The fixed outer gear of a small three-stage planetary drive for a mower's wheel. Datum: its motor end.

- Each stage has a 15-tooth sun and three 21-tooth planets, module 0.6, 20 degrees, orbiting at 10.8 mm radius.
- The planets lie 2.2 to 8.2, 12.7 to 18.7 and 23.2 to 29.2 mm from the datum.
- A motor plate and a bearing housing close the ends, 31.5 mm apart. Each has a spigot 1.5 mm long, 36.28 and 36.26 mm across, and all must share one axis without adjustment.
- Four M3 screws run from plate to housing on a 21.2 mm radius.
- The finished drive passes through a 48.3 mm bore.
- Peak output is 4.4 N m, in grease.
- Needed: 120,000 a year.

All three stages use the same teeth, so a single ring of 15 + 2 x 21 = 57 teeth can serve them and nothing has to be lined up between stages. Straight teeth right through suit pressing, and sintered steel gives them finished.

The last stage loads the ring most: 4.4 x 57 / 72 = 3.5 N m, or 68 N on each of three teeth at 17.1 mm radius. Over 6 mm of face that is 68 / (6 x 0.6 x 0.4) = 47 MPa, low for this steel. The teeth reach only 0.42 mm inside the pitch circle, 0.33 mm short of the planets' roots.

A seat 36.4 mm across and 1.7 mm deep at each end takes the spigots. The outside is 47.8 mm, to pass the bore. Four 3.1 mm holes let the tie screws through, which also stop the ring from turning. They are drilled after pressing, half from each end.

CAD program (FreeCAD, mm):

```python
"""Ring gear. One ring for all three stages. It is centred on the housing's spigot and centres the motor plate; the tie screws in its holes key it."""

import math
import FreeCAD as App
import Part
from FreeCAD import Vector

MODULE = 0.6
RING = 57
RING_D, RING_Z, SPIGOT_R, SPIGOT_L, TIE_R = 47.8, (60, 91.5), 18.2, 1.5, 21.2
RING_L, TIE_HOLE = RING_Z[1] - RING_Z[0], 3.1


def tan(degrees):
    return math.tan(math.radians(degrees))


def polar(r, degrees):
    return r * math.cos(math.radians(degrees)), r * math.sin(math.radians(degrees))


def gear(teeth, z0=0.0, tip=1.0, root=1.25, thinner=0.04):
    """Involute teeth of 20 degrees, one of them along x; tip and root in modules."""
    pitch = MODULE * teeth / 2
    base, outer, inner = pitch * math.cos(math.radians(20)), pitch + tip * MODULE, pitch - root * MODULE

    def half_width(r):
        angle = math.acos(min(base / r, 1))
        return math.degrees(math.pi / (2 * teeth) - thinner / (2 * pitch) + tan(20) - math.radians(20) - math.tan(angle) + angle)

    start, edges = max(base, inner), []
    for k in range(teeth):
        a, step = 360 * k / teeth, 360 / teeth
        up, down = ([Vector(*polar(r, a + hand * half_width(r)), z0) for r in (start, (start + outer) / 2, outer)] for hand in (-1, 1))
        feet = [Vector(*polar(inner, b), z0) for b in (a - half_width(start), a + half_width(start), a + step - half_width(start))]
        if start > inner:
            edges.append(Part.makeLine(feet[0], up[0]))
        edges += [Part.Arc(*up).toShape(), Part.makeLine(up[2], down[2]), Part.Arc(*down[::-1]).toShape()]
        if start > inner:
            edges.append(Part.makeLine(down[0], feet[1]))
        edges.append(Part.makeLine(feet[1], feet[2]))
    return Part.Face(Part.Wire(edges))


def ring_teeth():
    return gear(RING, tip=1.25, root=0.7, thinner=-0.05)


holes = True

ring = Part.makeCylinder(RING_D / 2, RING_L)
ring = ring.cut(ring_teeth().extrude(Vector(0, 0, RING_L)))
for z in (0, RING_L):
    ring = ring.cut(Part.makeCylinder(SPIGOT_R, 2 * (SPIGOT_L + 0.2), Vector(0, 0, z - SPIGOT_L - 0.2)))
if holes:
    for angle in (45, 135, 225, 315):
        ring = ring.cut(Part.makeCylinder(TIE_HOLE / 2, RING_L + 2, Vector(*polar(TIE_R, angle), -1)))

result = ring
Part.show(result)
```
